We need the fixed plate between a robot's base and its turning turret; 800 a year. Datum: the base's top face on the waist axis, heights upward.

The base has a 130 mm bore 8 mm deep, six M5 threads on 141 mm from 30° on, and a 4 mm dowel at 180°. From below comes a gear unit: 72 mm pilot 19 mm long, 93 mm flange seated at −7, eight M4 on 82 mm from 22.5° on. A motor bracket hangs at −7 on two M4, 54.1 mm from the axis at ±11°.

The turret's skirt, 165 mm across, turns at +13 and has a recess 156 mm wide and 3 mm deep. Its six M4 screws, on 110 mm at 45, 90, 135, 225, 270 and 315°, are driven from below through this plate. A 10 mm stop pin at radius 55 reaches down to +5 and must stop at ±164° with 1,200 N. It meets renewable T-shaped inserts, a steel shoe with a urethane pad on top: head 3.7 × 12.7 mm, 8 and 11.5 mm from back to tip, stacked 7 mm high. The pad gives 3.5 mm before the shoe stops the pin. To set the axis's zero, a 3 mm gauge pin goes up through this plate into the turret, at radius 55 and 152°. Beer runs down the turret.

Everything here is round about one axis, so the plate is turned from 6061-T6. Spigot and gear seat come from one chucking, which keeps the gear true to the base. The hub is 19 mm thick, like the gear's pilot, and the rim 12 mm, which leaves 1 mm under the skirt.

A groove 11 mm wide and 7.5 mm deep gives the stop pin 0.5 mm a side and 0.5 mm below. Across each end lies a 4 × 13 mm slot whose flat back takes the 1,200 N from the insert. The turret's screws lie on the same 55 mm radius, so their six 9 mm driver holes open into the groove floor, where 11.5 mm of metal remains.

Against beer, a ring 3 mm high and 1.5 mm thick stands up into the skirt's recess with 1 mm of clearance above and outside. The M5 heads are sunk 8 mm, clear of the turret.

CAD program (CadQuery, mm):

```python
"""Waist plate. Z points up along the waist axis, and the base's top face lies at Z = 143."""

import math
import cadquery as cq

TRAVEL = (-160, 160)
LEAD_IN = 0.5
SPIGOT_PLAY = 0.16
PITCH = 0.7
CLEAR = 5.5
POINT = 0.5 / math.tan(math.radians(59))
BASE_TOP = 143
BASE_BORE = 130
WAIST_D, WAIST_TOP, WAIST_SPIGOT, WAIST_PCD = 165, 155, 7, 141
DAM_BORE = 151
DAM_D = 154
DAM_HEIGHT = 3
DISC_PCD = 110
DISC_ANGLES = (45, 90, 135, 225, 270, 315)
DRIVER_HOLE = 9
EIGHT = [22.5 + a for a in range(0, 360, 45)]
FLANGE_D, PILOT_D, FLANGE_PCD = 93, 72, 82
STOP_RADIUS, STOP_PIN, STOP_DEPTH = DISC_PCD / 2, 10, 7.5
OVERRUN = 4
STOP_PLAY = 1
STOP_SLOT = 4
STOP_SLOT_CORNER = 1.7
STOP_EAR = 1
SHOE_TONGUE = 4
GAUGE_PIN, DATUM = 3, (DISC_PCD / 2, 152)
SADDLE_R = (FLANGE_D / 2 + 0.2, 61.5)
SADDLE_BOLT_ANGLE = 11

SPIGOT_Z = BASE_TOP - WAIST_SPIGOT
DAM_TOP = WAIST_TOP + DAM_HEIGHT


def polar(radius, angle):
    a = math.radians(angle)
    return radius * math.cos(a), radius * math.sin(a)


def ring(pcd, angles):
    return [polar(pcd / 2, a) for a in angles]


def turned(points):
    return cq.Workplane("XZ").polyline(points).close().revolve(360, (0, 0, 0), (0, 1, 0))


def tap(d, depth):
    """What the tools leave of one blind tapped hole, from its mouth at Z = 0 upwards."""
    r, core, end = d / 2, d - PITCH, depth + 2 * PITCH
    return turned([(0, 0), (r, 0), (r, depth), (core / 2, depth), (core / 2, end), (0, end + POINT * core)])


def ream(d, depth, through=False):
    """What the tools leave of one reamed hole, from its mouth at Z = 0 upwards."""
    r, core = d / 2, d - 0.2
    floor = [(0, depth)]
    if not through:
        floor = [(core / 2, depth), (core / 2, depth + 1), (0, depth + 1 + POINT * core)]
    return turned([(0, 0), (r + LEAD_IN, 0), (r, LEAD_IN), (r, depth), *floor])


def placed(form, z, points):
    solid = form.val()
    return (
        cq.Workplane("XY", origin=(0, 0, z))
        .pushPoints(points)
        .eachpoint(lambda loc: solid.moved(loc), useLocalCoordinates=True)
    )


# Turned body, with a lead-in at each edge that stands out
spigot_r, waist_r, dam_r = (BASE_BORE - SPIGOT_PLAY) / 2, WAIST_D / 2, DAM_D / 2
pilot_r, dam_bore_r = PILOT_D / 2, DAM_BORE / 2
plate = turned([
    (spigot_r - LEAD_IN, SPIGOT_Z),
    (spigot_r, SPIGOT_Z + LEAD_IN),
    (spigot_r, BASE_TOP),
    (waist_r - LEAD_IN, BASE_TOP),
    (waist_r, BASE_TOP + LEAD_IN),
    (waist_r, WAIST_TOP - LEAD_IN),
    (waist_r - LEAD_IN, WAIST_TOP),
    (dam_r, WAIST_TOP),
    (dam_r, DAM_TOP - LEAD_IN),
    (dam_r - LEAD_IN, DAM_TOP),
    (dam_bore_r + LEAD_IN, DAM_TOP),
    (dam_bore_r, DAM_TOP - LEAD_IN),
    (dam_bore_r, WAIST_TOP),
    (pilot_r + LEAD_IN, WAIST_TOP),
    (pilot_r, WAIST_TOP - LEAD_IN),
    (pilot_r, SPIGOT_Z + LEAD_IN),
    (pilot_r + LEAD_IN, SPIGOT_Z),
])

# Waist screws and driver holes, from the top
top = cq.Workplane("XY", origin=(0, 0, WAIST_TOP))
plate = (
    plate.copyWorkplane(top)
    .pushPoints(ring(WAIST_PCD, range(30, 360, 60)))
    .cboreHole(CLEAR, 9.5, 8)
    .copyWorkplane(top)
    .pushPoints(ring(DISC_PCD, DISC_ANGLES))
    .hole(DRIVER_HOLE)
)

# Dowel, flange bolts and saddle bolts, from below
plate = (
    plate.cut(placed(ream(4, 6), BASE_TOP, ring(WAIST_PCD, [180])))
    .cut(placed(tap(4, 9.2), SPIGOT_Z, ring(FLANGE_PCD, EIGHT)))
    .cut(placed(tap(4, 7.2), SPIGOT_Z, ring(sum(SADDLE_R), (-SADDLE_BOLT_ANGLE, SADDLE_BOLT_ANGLE))))
)

# The groove of a stop pin, and a slot across each end, whose flat back bears the shoe and the pad
low, high = TRAVEL
width = STOP_PIN + STOP_PLAY
lean = math.degrees(math.asin((STOP_PIN / 2 + SHOE_TONGUE + STOP_SLOT / 2) / 2 / STOP_RADIUS))
slot = (high - low) / 2 + OVERRUN + 2 * lean
end = slot - math.degrees((width / 2 - 1.5) / STOP_RADIUS)

inner, outer = STOP_RADIUS - width / 2, STOP_RADIUS + width / 2
end_x, end_y = polar(STOP_RADIUS, end)
ahead_x, ahead_y = polar(width / 2, end + 90)
tip_x, tip_y = end_x + ahead_x, end_y + ahead_y
groove = (
    cq.Workplane("XY", origin=(0, 0, WAIST_TOP))
    .moveTo(*polar(inner, -end))
    .threePointArc((inner, 0), polar(inner, end))
    .threePointArc((tip_x, tip_y), polar(outer, end))
    .threePointArc((outer, 0), polar(outer, -end))
    .threePointArc((tip_x, -tip_y), polar(inner, -end))
    .close()
    .extrude(-STOP_DEPTH)
)
end_slot = (
    cq.Workplane("XY")
    .box(STOP_SLOT, width + 2 * STOP_EAR, STOP_DEPTH, centered=(True, True, False))
    .edges("|Z")
    .fillet(STOP_SLOT_CORNER)
    .rotate((0, 0, 0), (0, 0, 1), slot - 90 - lean)
    .translate((*polar(STOP_RADIUS, slot), WAIST_TOP - STOP_DEPTH))
)
plate = plate.cut(groove).cut(end_slot).cut(end_slot.mirror("XZ"))

# A hole for the gauge pin, from below into the groove
datum_radius, datum_angle = DATUM
datum = ream(GAUGE_PIN, WAIST_TOP - STOP_DEPTH - SPIGOT_Z, through=True)
plate = plate.cut(placed(datum, SPIGOT_Z, ring(2 * datum_radius, [datum_angle])))

result = plate
```
